When a robot's shoulder overruns, one of two pins on its upper arm hits a lug on the turret. The pin must stop the arm by giving way itself, so that neither casting cracks. Heights are from the arm's face.

- Arm: an aluminium boss 46 mm in diameter, with at most 38 mm of depth to use. Keep the pressure in it under 150 MPa.
- Lug: it covers heights from 22 to 36 mm and meets the pin from the side.
- A bought buffer sleeve, 24 mm outside, 15.6 mm bore and 10 long, sits at the pin's outer end.
- Runaway: 150 J, of which the buffer takes 20.
- Stall: 7.9 kN at 26 mm height must leave the pin straight.
- A bent pin has to come out from the lug's side and be replaced.
- Two per robot, 600 a year.

The pin is a fuse, so it has to be ductile: S355, turned from bar and left soft.

The waist is 17 mm in diameter, and the bar is bought with a certificate for 400 MPa yield or more and 550 MPa tensile or less. The waist bends fully at 17³/6 × 400 MPa = 328 N m. The lug's edge acts 20 mm above the 2 mm root fillet, so the force starts near 16.4 kN. Taking up 130 J then needs a bend of at most some 23°, and the tip still overlaps the lug by 5 mm. In a stall the moment is 7.9 kN × 24 mm = 190 N m, or 393 MPa, still below yield.

The foot is much thicker, 30 mm in diameter and 38 deep, because it spreads that force in aluminium. The peak pressure is 107 MPa when the waist starts to give. It is 0.04 mm oversize and pressed in. The arm's designer is asked for a bore 38 mm deep.

The limit of 150 MPa sets these sizes, because S355 hardens as it bends, towards a tensile strength of 470 to 630 MPa. With an 18 mm waist and a foot 36 mm deep, that would mean 22.8 to 30.6 kN and 162 to 217 MPa in the boss. With this waist, foot and bar the most is 450 N m, 22.5 kN and 148 MPa. The margins are thin, so the waist is turned to ±0.05 mm: at 17.05 mm the boss sees 149 MPa, and at 16.95 mm a stall gives 397 MPa.

The thinner waist has a price. At 23° the pin gives way by 8.4 mm at the lug's edge, where an 18 mm waist would give 6.9 mm. The front pin sits 112 mm from the shoulder's axis, so the arm runs on 0.8° further, and its flank could touch the front rim of the turret's disc. The turret's designer is asked to take 2 mm off the top of that rim, under the arm.

The bore is blind and the foot fills it, so trapped air would hold the pin off the floor. A flat 0.3 mm deep along the whole foot lets it out. The pin is pressed in with the flat a quarter turn from the side that meets the lug, where the lug's force does not press.

The pin stands 30 mm proud, which gives 8 mm of overlap with the lug. Its last 10 mm are 16 mm in diameter, so the sleeve grips by 0.4 mm. An M8 thread in the tip is for a puller. The fit presses with some 31 MPa on 3,400 mm², so at a friction of 0.15 the foot holds with 16 kN, and an M6 screw of class 8.8 would yield at 13 kN. The puller's M8 screw is of class 10.9, which yields at 34 kN.

The model, in build123d:

```python
"""J2 stop pin."""

import math
from types import SimpleNamespace as Sizes
from typing import NamedTuple
from build123d import *

PITCH = {3: 0.5, 4: 0.7, 5: 0.8, 6: 1.0, 8: 1.25, 25: 1.5, 32: 1.5}
DRILL_POINT = 118
REAMED_MOUTH = 0.3  # the lead-in of a reamed hole


class Holes(NamedTuple):
    """A pattern of like holes in a face whose z points out of the metal."""

    face: Plane
    points: list
    d: float
    depth: float
    kind: str = "drill"  # or "tap", "ream"
    through: bool = True
    counterbore: tuple = ()  # diameter, depth

    @property
    def core(self):
        """The drill's diameter."""
        if self.kind == "ream":
            return round(self.d - (0.2 if self.d <= 13 else 0.5), 1)
        return round(self.d - PITCH[self.d] + 0.01, 1) if self.kind == "tap" else self.d

    @property
    def drilled(self):
        """The depth of the drill's full diameter."""
        return self.depth + (3 * PITCH[self.d] if self.kind == "tap" and not self.through else 0)


class Round(NamedTuple):
    """A turned shape along z. Each step is (diameter, the z at which it ends); the first begins at start."""

    start: float
    outside: list
    inside: list = ()
    edge: float = 0.5
    grooves: list = ()  # diameter, from, to

    @property
    def end(self):
        return self.outside[-1][1]

    @property
    def volume(self):
        solid = lambda steps: sum(math.pi * d * d / 4 * (z - z0) for (d, z), z0 in zip(steps, [self.start] + [z for _, z in steps]))
        return solid(self.outside) - solid(self.inside)


def tapped(face, points, d, depth, through=False):
    return Holes(face, points, d, depth, "tap", through)


def facing_z(z, sign=1, x=0, y=0):
    return Plane((x, y, z), x_dir=(1, 0, 0), z_dir=(0, 0, sign))


END_STOPS = {  # foot and tip: diameter, length
    "J2": Sizes(points=[(200, -37), (106, 37)], foot=(30, 38), tight=0.04, waist=17, proud=30, tip=(16, 10), buffer=24, thread=8, boss=46),  # waist: within 0.05
    "J3": Sizes(points=[(359, 8)], foot=(20, 30), tight=0.03, waist=13, proud=23, tip=(10, 8), buffer=18, thread=5, boss=34),
}
END_PIN = Sizes(root=2, squeeze=0.4, flat=0.3)  # flat: its depth


def outline(corners, radius=0):
    """A sketch through corners (x, y) or (x, y, radius)."""
    with BuildSketch() as sketch:
        points = [c[:2] for c in corners]
        turning = sum(a[0] * b[1] - a[1] * b[0] for a, b in zip(points, points[1:] + points[:1]))
        Polygon(*(points if turning > 0 else points[::-1]), align=None)
        for corner in corners:
            if r := corner[2] if len(corner) > 2 else radius:
                fillet(sketch.vertices().sort_by_distance((*corner[:2], 0))[0], r)
    return sketch.sketch


def oblong(x0, x1, y0, y1, radius=0):
    return outline([(x0, y0), (x1, y0), (x1, y1), (x0, y1)], radius)


def contour(shape, inner=False):
    """The outer or inner line of a Round as (radius, z), with a chamfer on each edge that stands out; a slight step is a ramp."""
    steps, sign = (shape.inside or [(0, shape.end)], -1) if inner else (shape.outside, 1)
    points, z0 = [], shape.start
    for k, (d, z1) in enumerate(steps):
        for z, way, other in ((z0, 1, k - 1), (z1, -1, k + 1)):
            rise = sign * (d - steps[other][0]) / 2 if 0 <= other < len(steps) else 4 * shape.edge
            c = min(shape.edge, rise / 2, (z1 - z0) / 3) if d and rise > 0.2 else 0
            ramp = 2 * shape.edge if 0 < rise <= 0.2 else 0
            points += [(d / 2 - sign * c, z), (d / 2, z + way * c)][::way] if c else [(d / 2, z + way * ramp)]
        z0 = z1
    return points


def turn(shape, mode=Mode.ADD):
    """Feature: revolves a Round and cuts its grooves."""
    revolve(Plane.XZ * outline(contour(shape) + contour(shape, True)[::-1]), Axis.Z, mode=mode)
    for d, z0, z1 in shape.grooves:
        revolve(Plane.XZ * oblong(d / 2, d / 2 + 5, z0, z1), Axis.Z, mode=Mode.SUBTRACT)


def hole_shape(holes):
    """What one hole takes out. A thread is plain at its major diameter; a blind hole ends in the drill's point."""
    wide, sunk = holes.counterbore or (holes.d, 0)
    points = [(0, 0.3), (wide / 2, 0.3)] + ([(wide / 2, -sunk), (holes.d / 2, -sunk)] if sunk else [])
    if holes.kind == "ream":
        points[1:] = [(wide / 2 + REAMED_MOUTH + 0.3, 0.3), (wide / 2, -REAMED_MOUTH)]
    if holes.through:
        points += [(holes.d / 2, -holes.depth - 0.3), (0, -holes.depth - 0.3)]
    else:
        points += [(holes.d / 2, -holes.depth)]
        if holes.kind != "drill":
            points += [(holes.core / 2, -holes.depth)]
        if holes.kind == "tap":
            points += [(holes.core / 2, -holes.drilled)]
        points += [(0, -holes.drilled - holes.core / 2 / math.tan(math.radians(DRILL_POINT / 2)))]
    return Solid.revolve(Face(Wire.make_polygon([(r, 0, z) for r, z in points])), 360, Axis.Z)


def drill(*patterns):
    """Feature: cuts patterns of holes."""
    tools = [(holes, hole_shape(holes)) for holes in patterns]
    add([tool.moved(holes.face.location * Pos(*point)) for holes, tool in tools for point in holes.points], mode=Mode.SUBTRACT)


def end_pin_shape(stop):
    """Foot, waist and tip; z = 0 is the arm's face."""
    return Round(-stop.foot[1], [(stop.foot[0] + stop.tight, 0), (stop.waist, stop.proud - stop.tip[1]), (stop.tip[0], stop.proud)])


def puller_thread(stop):
    return tapped(facing_z(stop.proud), [(0, 0)], stop.thread, stop.tip[1] - 1)


stop = END_STOPS["J2"]

with BuildPart() as pin:
    turn(end_pin_shape(stop))
    fillet(pin.edges().filter_by(GeomType.CIRCLE).sort_by_distance((stop.waist / 2, 0, 0))[0], END_PIN.root)
    drill(puller_thread(stop))
    # A flat along the foot lets the air out of the blind bore; it is set a quarter turn from the lug's force
    side = (stop.foot[0] + stop.tight) / 2
    extrude(Plane.XY.offset(-stop.foot[1]) * oblong(side - END_PIN.flat, side + 1, -side, side), stop.foot[1], mode=Mode.SUBTRACT)

result = pin.part
```
